The base of a 30 kg indoor shop robot carries everything else; 100 are needed a year, and weight is welcome here. Positions are x/y in mm from its centre, x rearward: wheels 130 × 36 at 0/±127, with axles reaching in to y ±74 in 40 mm wide clamps; a battery 160 × 96 at -10/0, with 16 mm straps at x -50 and 40 out to y ±67, all removed downward; castors sweeping 77 mm circles at -120/±106 and 120/±50; 10 mm posts with M6 ends at ±36/±93 and 62/±64. Screws: M5 at -72/±60, 16/±60, -105.2/±51.1, -125.1/±49.3, 73.3/±82.5 and 87.5/±96.7; M4 at ±59/±98, 14/±162 and 108/104, the last for the earth lead's tag; M3, into the part above, at 164/±22. M12 × 1 sensors screw in at -156/±67, -125/±158 and 152/0, each with one lock nut on top. The surrounding shell leaves 370 × 370, but only 115 forward at the middle. Technicians reach in from below.

Nearly everything either stands on this part or drops out through it, so a flat plate with openings does the job. I use 10 mm S235, laser cut. The thickness gives M5 threads 10 mm of length without nuts, and puts about 3.7 kg close to the floor.

The wheel openings are 132 × 42, so a 130 mm wheel passes with 1 mm at each end and 3 mm at each side. They run on inward, 43 wide, for the axle clamps. The battery opening is 163 × 99 with side slots for the straps. Castor wells of 82 leave about 2.5 mm round the sweep.

Core holes of 3.3 and 4.2 mm are too small to laser cleanly in 10 mm plate, so the threads are drilled and tapped in a jig. So are the sensors' five M12 × 1 threads, on 11 mm cores; the model shows every thread at its full diameter. Each post gets a milled seat, 10 across and 2 deep, which locates it while its M6 screw only clamps. Cut edges are chamfered 0.3 on both faces, and so are the open threads' mouths underneath, because hands reach past them. Powder coating keeps rust off. At about 0.08 mm a face it would narrow the post seats by 0.16 mm, clog the threads and insulate the earth tag, so the seats, the threads and a 10 mm spot on top round the hole at 108/104 are masked.

The model, in build123d:

```python
"""Chassis. Its cut edges and its open threads' mouths are broken: hands reach them when the battery or a wheel is changed."""

from build123d import *

SIDES = (-1, 1)  # left, right
CLEAR = {3: 3.4, 4: 4.5, 5: 5.5, 6: 6.6, 8: 9}  # ISO 273 clearance holes
FLOAT = {3: 4.5, 4: 5.5}  # wide holes that take up the scatter of formed and bonded pieces, under flanged heads
BEVEL = 0.3  # lead-in of turned shoulders and bores, and the break on cut edges
DOCK_SCREW = (164, 22)
FOOT_SCREW = (14, 162)
CHASSIS_Z = 34
CHASSIS_T = 10
CHASSIS_TOP = CHASSIS_Z + CHASSIS_T
CHASSIS_CORNERS = [(-113, 16, 24), (-174, 66, 55), (-174, 177, 80), (33, 177, 70), (84, 132, 80), (180, 78, 75)]  # x, y, radius
WHEEL_D = 130
WHEEL_W = 36
WHEEL_Y = 127
TYRE_PLAY = 3
COVER_SCREW = (59, 98)
AXLE_END = 74
CARRIER_Y = 93
AXLE_CAP = (40, 25, 8)
POST_D = 10
POST_X = 36
REAR_POST = (62, 64)
POST_SEAT = 2
CASTOR_WELL = 82
CASTOR_PLACES = [(-120, 106, 275), (120, 50, 135)]  # x, y, and the way that the bracket's foot points
MOUNT_SCREW = (56, 10)
CLIFFS = [(x, s * y) for x, y in ((-156, 67), (-125, 158)) for s in SIDES] + [(152, 0)]  # at the rim: ahead of the front castors, outside them, and astern
BATTERY, BATTERY_X = (160, 96, 80), -10  # 7 x 4 upright 21700 cells under their board
STRAP_X = (-50, 40)
STRAP_W = 16
STRAP_END = 67
TRAY_X = (-72, 16)
TRAY_Y = 60
EARTH_AT = (108, 104)
CASTORS, MOUNT_WAYS = [(x, s * y) for x, y, _ in CASTOR_PLACES for s in SIDES], [s * way for _, _, way in CASTOR_PLACES for s in SIDES]
GUIDE_POSTS = [(x * POST_X, s * CARRIER_Y) for s in SIDES for x in SIDES]
POSTS = GUIDE_POSTS + [(REAR_POST[0], s * REAR_POST[1]) for s in SIDES]


def corners(x, y):
    return [(i * x, j * y) for i in SIDES for j in SIDES]


def rod(d, z0, z1, mode=Mode.ADD):
    with Locations((0, 0, (z0 + z1) / 2)):
        Cylinder(d / 2, abs(z1 - z0), mode=mode)


def bore(d, z0, z1):
    rod(d, z0, z1, Mode.SUBTRACT)


def rounded_outline(half, mirrored=(1, -1)):
    """A symmetric outline from the (x, y, radius) corners of one half."""
    points = half + [(x * mirrored[0], y * mirrored[1], r) for x, y, r in half[::-1]]
    with BuildSketch() as outline:
        Polygon(*[p[:2] for p in points], align=None)
        for x, y, r in points:
            fillet(outline.vertices().sort_by_distance((x, y, 0))[0], r)
    return outline.sketch if outline.face().normal_at().Z > 0 else Sketch([-outline.face()])


DOCK_SCREWS = [(DOCK_SCREW[0], s * DOCK_SCREW[1]) for s in SIDES]
WHEEL_WELL = (WHEEL_D + 2, WHEEL_W + 2 * TYRE_PLAY, 14)  # length, width, corner radius
COVER_SCREWS = corners(*COVER_SCREW)
BATTERY_PLAY = 1.5
TRAY_SCREWS = [(x, s * TRAY_Y) for x in TRAY_X for s in SIDES]
CLIFF_D = 12
FOOT_SCREWS = [(FOOT_SCREW[0], s * FOOT_SCREW[1]) for s in SIDES]
MOUNTS = [Pos(x, y, CHASSIS_TOP) * Rot(0, 0, way) for (x, y), way in zip(CASTORS, MOUNT_WAYS)]
MOUNT_HOLES = [(MOUNT_SCREW[0], s * MOUNT_SCREW[1]) for s in SIDES]
MOUNT_SCREWS = [tuple((place * Pos(*hole)).position)[:2] for place in MOUNTS for hole in MOUNT_HOLES]
CHASSIS_HOLES, CHASSIS_THREADS = [(CLEAR[6], POSTS), (FLOAT[3], DOCK_SCREWS)], [(5, TRAY_SCREWS + MOUNT_SCREWS), (4, FOOT_SCREWS + COVER_SCREWS + [EARTH_AT])]
CHASSIS_MOUTHS = [(size, [centre for centre in centres if centre not in TRAY_SCREWS]) for size, centres in CHASSIS_THREADS]  # threads that lie open underneath


def chassis_outline():
    """Each wheel with its axle, and the battery with its straps, come out through it downward. The castors swivel in it."""
    with BuildSketch() as outline:
        add(rounded_outline(CHASSIS_CORNERS))
        with Locations(*[(0, s * WHEEL_Y) for s in SIDES]):
            RectangleRounded(*WHEEL_WELL, mode=Mode.SUBTRACT)
        with Locations(*[(0, s * (AXLE_END - 1 + WHEEL_Y) / 2) for s in SIDES]):
            RectangleRounded(AXLE_CAP[0] + 3, WHEEL_Y - AXLE_END + 1, 3, mode=Mode.SUBTRACT)
        with Locations((BATTERY_X, 0)):
            RectangleRounded(BATTERY[0] + 2 * BATTERY_PLAY, BATTERY[1] + 2 * BATTERY_PLAY, 3, mode=Mode.SUBTRACT)
        with Locations(*[(x, 0) for x in STRAP_X]):
            RectangleRounded(STRAP_W + 2 * BATTERY_PLAY, 2 * (STRAP_END + BATTERY_PLAY), 3, mode=Mode.SUBTRACT)
        with Locations(*CASTORS):
            Circle(CASTOR_WELL / 2, mode=Mode.SUBTRACT)
    return outline.sketch


with BuildPart() as chassis:
    extrude(chassis_outline(), CHASSIS_T)
    chamfer(chassis.edges().filter_by(Plane.XY), BEVEL)
    for d, centres in ((CLIFF_D, CLIFFS), *CHASSIS_HOLES, *CHASSIS_THREADS):
        with Locations(*centres):
            bore(d, 0, CHASSIS_T)
    for size, centres in CHASSIS_MOUTHS:
        with Locations(*centres):
            Cone(size / 2 + BEVEL, size / 2, BEVEL, align=(Align.CENTER, Align.CENTER, Align.MIN), mode=Mode.SUBTRACT)
    with Locations(*POSTS):
        bore(POST_D, CHASSIS_T - POST_SEAT, CHASSIS_T)

result = chassis.part
```
